One side of a toilet's flush ball turns on this piece, which also closes the hole in the chamber wall. 40,000 a year.

Depths are from the outer face of the wall's boss, along the pivot line, in mm. The boss is bored 22 to a depth of 9, then 18.3 through to the chamber at 13. An O-ring, 18 × 2.5, has to sit at the bottom of the 22 bore with 3.6 of length. The ball's hub, bored 18.3, begins at 13.5 and ends at 22.5; nothing should stick out beyond it into the waste.

A hole for a 3.5 screw lies in the boss's face, 22 above the pivot line.

The ball turns 74° and back at each flush, and brings about 5 N to this side. It is wet with waste inside and dry outside.

The ball should turn on this piece while the piece stands still, so it has a flat arm, 4 thick, with a screw hole 22 from the pivot line.

I choose acetal, which slides well in a plastic hub and holds its size when wet. It is injection moulded and parted at the arm's inner face.

The journal is stepped. A shoulder 21.8 across fills the mouth of the bore to a depth of 5.4, which leaves exactly 3.6 for the O-ring and keeps it in place. From there an 18 journal runs on. The ring's 2.5 cord is held in a 2 mm gap, a squeeze of about 20%.

The journal ends at 22, so it carries the hub over 8.5 and stops 0.5 short of its inner end. A stepped core from outside hollows it to an even wall, and its inner end stays closed by 3 mm, which keeps the waste in.

CAD program (FreeCAD, mm):

```python
"""Idle pivot."""

import math
import FreeCAD as App
import Part
from FreeCAD import Vector

DRAFT, FINE = 1, 0.6  # degrees: walls; ribs and bores
CLEAR = 3.9
DOME_HALF = 46
GLAND_X = 56
BEARING_X = 65
JOURNAL_D = 18
GLAND_D = 22
GLAND_L = 3.6
SPINDLE_R, EAR = 14, 22
CRANK_T = 4


def post(z, d, length, draft=FINE):
    """A round boss or core, d across at its root at height z, that narrows downward."""
    tip = d / 2 - length * math.tan(math.radians(draft))
    return Part.makeCone(d / 2, tip, length, Vector(0, 0, z), Vector(0, 0, -1))


def link(ra, rb, span, height, draft):
    """Two circles, span apart along y, and the tangents between them, narrowing upward."""
    ny = (ra - rb) / span
    nx = math.sqrt(1 - ny ** 2)
    lean = math.degrees(math.asin(ny))
    inset = height * math.tan(math.radians(draft))
    up = Vector(0, 0, 1)
    a, b = Vector(0, 0, 0), Vector(0, span, 0)

    # round ends, from tangent to tangent
    end_a = Part.makeCone(ra, ra - inset, height, a, up, 180 + 2 * lean)
    end_a = end_a.rotated(a, up, 180 - lean)
    end_b = Part.makeCone(rb, rb - inset, height, b, up, 180 - 2 * lean)
    end_b = end_b.rotated(b, up, lean)

    # web between the two centres
    def corners(r1, r2, z):
        return [
            Vector(0, 0, z),
            Vector(r1 * nx, r1 * ny, z),
            Vector(r2 * nx, span + r2 * ny, z),
            Vector(0, span, z),
            Vector(-r2 * nx, span + r2 * ny, z),
            Vector(-r1 * nx, r1 * ny, z),
        ]

    low = corners(ra, rb, 0)
    high = corners(ra - inset, rb - inset, height)
    loops = [low, high]
    for i in range(len(low)):
        loops.append([low[i - 1], low[i], high[i], high[i - 1]])
    faces = [Part.Face(Part.makePolygon(pts + pts[:1])) for pts in loops]
    web = Part.makeSolid(Part.makeShell(faces))

    return web.multiFuse([end_a, end_b]).removeSplitter()


def spindle(arm, tip_d, length, depth):
    """An arm on a hollow, stepped journal that points down and shuts an O-ring in its gland."""
    shoulder = BEARING_X - GLAND_X - GLAND_L
    body = link(SPINDLE_R, tip_d / 2, arm, CRANK_T, DRAFT)
    body = body.fuse(post(0, GLAND_D - 0.2, shoulder))
    body = body.fuse(post(-shoulder, JOURNAL_D, length - shoulder))
    body = body.cut(post(CRANK_T, GLAND_D - 6, CRANK_T + shoulder - 2.5, DRAFT))
    body = body.cut(post(CRANK_T, JOURNAL_D - 6, CRANK_T + depth))
    return body.removeSplitter()


def make_idle_pivot():
    body = spindle(EAR, 10, BEARING_X - DOME_HALF + 3, BEARING_X - DOME_HALF)
    return body.cut(Part.makeCylinder(CLEAR / 2, CRANK_T + 2, Vector(0, EAR, -1)))


result = make_idle_pivot()
Part.show(result)
```
